Please design the shaft that joins a thruster's motor to its propeller. We need 80 a year.

All positions run from the rear face of the back bearing towards the propeller:
- 6000 bearing, 10 mm bore: 0 to 8 mm
- bonded rotor, 14 mm bore: 20 to 64 mm
- two 6001 bearings, 12 mm bore: 72 to 88 mm
- face seal for a 12 mm shaft: 88 to 104 mm
- nylon propeller hub, 10.2 mm bore: 126 to 159 mm, driven by a 3 mm cross pin at 129.5 mm and held by an M8 lock nut on a 1.6 mm washer

Torque is 1.2 N m, 1.6 N m at peak, at 1,500 rpm. Thrust is 110 N either way: the 6001 pair takes the pull towards the propeller, the 6000 the push back. The motor end runs in oil, the propeller end in sea water. The nut must not crush the hub.

The propeller end stands in sea water, so the shaft is 316 stainless. It is turned between chuck and tailstock, and the seats of the seal and thrust bearings are ground.

Diameters step down from a 17 mm collar, so every part slides on from its own end. The collar locates the rotor. A shoulder almost 1 mm high at 72 mm carries the pull into the 6001 pair; the step from 14 to 10 mm carries the push into the 6000. Bearing seats are 0.01 mm over size for a press fit. The seal's track is 0.05 mm under, so the bearings pass over it freely.

At 10 mm diameter, 1.6 N m gives 16 × 1,600 / (π × 10³) = 8 MPa before the pin hole's effect, so the bearings and hub set the size, not strength. The 10 mm part ends 0.4 mm inside the hub's face. There the washer meets metal, and the nylon is squeezed by only that much.

The part in CadQuery (millimetres):

```python
"""Thruster shaft. z runs towards the propeller; the back bearing's rear face, the brief's zero, lies at z = 36."""

import cadquery as cq

slip = 0.05
tight = 0.01
lead_in = 0.5
rear_seat = 36
stator_z = 56
front_seat = 108
hub_z, hub_end, drive_pin_z, shaft_end = 162, 195, 165.5, 209

bearing_z, seat_end, thread_z = rear_seat + 8, front_seat + 16, hub_end - 0.4  # the washer stops here before it crushes the hub

# Half section from (diameter, z) corners
steps = [
    (0, rear_seat),
    (10 + tight - 2 * lead_in, rear_seat),
    (10 + tight, rear_seat + lead_in),
    (10 + tight, bearing_z),
    (14, bearing_z),
    (14, stator_z - 4),
    (17, stator_z - 4),
    (17, stator_z),
    (14 - slip, stator_z),
    (14 - slip, front_seat),
    (12 + tight, front_seat),
    (12 + tight, seat_end),
    (12 - slip, seat_end + 1),
    (12 - slip, hub_z - 0.3),
    (12 - slip - 2 * 0.3, hub_z),
    (10, hub_z),
    (10, thread_z),
    (8, thread_z),
    (8, shaft_end - 0.8),
    (8 - 2 * 0.8, shaft_end),
    (0, shaft_end),
]
part = (
    cq.Workplane("XZ")
    .polyline([(d / 2, z) for d, z in steps])
    .close()
    .revolve(360, (0, 0), (0, 1))
)

drive_pin_hole = cq.Workplane("YZ", origin=(0, 0, drive_pin_z)).circle(3 / 2).extrude(10, both=True)

result = part.cut(drive_pin_hole)
```
